The main switch of a machine has its handle on a large green side panel, where it is easily overlooked. A plate behind the handle should make it stand out and leave space for a label.

From the middle of the plate's screw pattern, seen from outside:
- the panel has M4 nuts at ±50 across and ±79 up and down;
- the handle's axis is 20 to the right and 32 down. It is a 22 mm control to IEC 60947-5-1, with its key upward, and passes through plate and panel together;
- the handle's grip is 50 long and turns a quarter turn;
- the panel's edge is 96 to the left, and a lock's collar begins 115 above.

The handle is turned by hand and may be padlocked. Dusty workshop, wiped down often. Quantity: ten a year.

The plate is 2 mm DC01 sheet, laser cut to 120 x 178 mm with 4 mm corners and powder coated black against the green. It reaches 10 mm past the screws all round. That keeps it 36 mm from the panel's edge and 26 mm below the lock's collar.

The handle sits low and to the right, so the upper part stays free for the label. Its grip sweeps a radius of 25 mm, and the nearest screw is 56 mm away.

The 22.5 mm hole has the standard 3.2 mm notch for the control's key. Four 4.5 mm holes take the M4 screws, which keep the plate itself from turning. The sheet stays flat: with the panel behind it, it needs no folds.

CAD program (CadQuery, mm):

```python
"""Switch plate."""

import cadquery as cq

CLEAR = {2.5: 2.9, 3: 3.4, 4: 4.5, 5: 5.5, 6: 6.6, 8: 9, 10: 11, 12: 13.5}  # ISO 273 medium

PANEL_T = 2
PLATE_R = 4
BUTTON_HOLE = 22.5
KEY_NOTCH_W = 3.2
KEY_NOTCH_TO = 13
SWITCH_PLATE_W = 120
SWITCH_PLATE_H = 178
SWITCH_KNOB = (20, -32)


def control_holes(spots, z):
    """Holes with the notch that keeps a 22 mm control from turning, in a sheet whose back is at z."""
    plan = cq.Workplane("XY", origin=(0, 0, z)).pushPoints(spots)
    holes = plan.circle(BUTTON_HOLE / 2).extrude(PANEL_T)
    notches = (
        cq.Workplane("XY", origin=(0, KEY_NOTCH_TO / 2, z))
        .pushPoints(spots)
        .rect(KEY_NOTCH_W, KEY_NOTCH_TO)
        .extrude(PANEL_T)
    )
    return holes.union(notches)


plate = (
    cq.Workplane("XY")
    .rect(SWITCH_PLATE_W, SWITCH_PLATE_H)
    .extrude(PANEL_T)
    .edges("|Z")
    .fillet(PLATE_R)
)

screws = (
    cq.Workplane("XY")
    .rarray(SWITCH_PLATE_W - 20, SWITCH_PLATE_H - 20, 2, 2)
    .circle(CLEAR[4] / 2)
    .extrude(PANEL_T)
)

result = plate.cut(screws).cut(control_holes([SWITCH_KNOB], 0))
```
